This piece runs from a turning arbor to a ring on the wearer's finger and moves with both. Take the arbor's axis as origin, x along the lever, y up and depth toward the finger. One end goes into a round socket in the arbor, 2.7 mm wide and 2 mm deep, with its mouth at depth -5.8 mm. Two other brass wires of 1.2 mm share that socket, leaving a place centred at (0.70, -0.12). The other end crosses the outside of the ring's 1.1 mm wire at (39.5, 0.1, 7.1). A sideways push on the ring puts about 1 N on it there. Twenty a year are needed, for wear against skin.

A single length of half-hard C260 brass wire makes the whole run, so the highest bending moment, at the arbor, meets continuous metal and not a joint.

The diameter is 1.2 mm, like its neighbours in the socket: three such wires need a circle of 2.59 mm and have 2.7. At the arbor the stress is 1 x 39/0.17 = 230 MPa.

The foot stands on the socket's floor and rises to depth -7.6 mm, 1.8 mm beyond the mouth. There one bend of 1.5 mm radius turns the wire through 111 degrees, toward the ring. The curve begins just inside the mouth, so most of the foot is straight in the solder. The far end runs 0.7 mm past the middle of the ring's wire, about 0.1 mm beyond its edge, for solder on both sides of the crossing. Both ends are chamfered 0.1 mm.

The model, in build123d:

```python
"""Middle rod."""

from math import cos, radians, sin, sqrt
from build123d import *

EDGE = 0.1  # lead-in on bores and ends
SPUR_BACK = -0.9
SPUR_WIDTH = 1.5
HUB_LENGTH = 0.9
CROWN_BACK = 4.5
CUP_LENGTH = 2.5
SOCKET_DEPTH = 2
WASHER_T = 0.4
WIRE_D = 1
BEND_R = 1.5
HOOP_BORE = 19  # ISO 8653 ring size 60
FINGER_V = 4.1  # the finger's axis
PLATE_T = 1.5
SEAT_DEPTH = 0.6
ROD_D = 1.2
LEVER_DEPTH = -7.6  # where the three feet turn down into the arbor
FOOT_RADIUS = 0.71  # the feet stand round the arbor's axis
FOOT_ANGLES = {"middle": -10, "upper": 110, "lower": 230}
TIP_HEIGHTS = {"upper": 1.5, "middle": 0.1, "lower": -1.2}
RING_CROSSING = 1.25  # from the ring's wire to the rods that lie across it
TIP_OVER = 0.7  # past the middle of the ring's wire
RING_D = 1.1
RING_BORE = 16.5  # ISO 8653 ring size 52
RING_REACH = 39.5
HOOP_R = (HOOP_BORE + WIRE_D) / 2
RING_R = (RING_BORE + RING_D) / 2
PLATE_FRONT = CROWN_BACK + WASHER_T
CARRIER_BACK = PLATE_FRONT + PLATE_T
FINGER_DEPTH = CARRIER_BACK - SEAT_DEPTH + WIRE_D / 2 + HOOP_R
HUB_TOP = SPUR_BACK - SPUR_WIDTH - HUB_LENGTH
ARBOR_TOP = HUB_TOP - CUP_LENGTH


def polar(radius, angle):
    return radius * cos(angle), radius * sin(angle)


def tip(name, start):
    """The far end of a rod that runs from start across the outside of the front ring."""
    height = TIP_HEIGHTS[name]
    crossing = Vector(RING_REACH, height, FINGER_DEPTH - sqrt((RING_R + RING_CROSSING) ** 2 - (FINGER_V - height) ** 2))
    return crossing + (crossing - start).normalized() * TIP_OVER


def foot(name):
    """A wire's end on the floor of the arbor's socket."""
    return [Vector(*polar(FOOT_RADIUS, radians(FOOT_ANGLES[name])), depth) for depth in (ARBOR_TOP + SOCKET_DEPTH, LEVER_DEPTH)]


MIDDLE_ROD = foot("middle") + [tip("middle", foot("middle")[1])]
corners = MIDDLE_ROD
d = ROD_D
radius = BEND_R
end = EDGE

with BuildPart() as wire:
    with BuildLine() as path:
        if len(corners) > 2:
            FilletPolyline(*corners, radius=radius)
        else:
            Line(*corners)
    with BuildSketch(Plane(corners[0], z_dir=Vector(corners[1]) - Vector(corners[0]))) as section:
        Circle(d / 2)
    sweep(section.sketch, path.wire())
    if end:
        chamfer([face.edge() for face in wire.faces().filter_by(GeomType.PLANE)], end)

result = wire.part
```
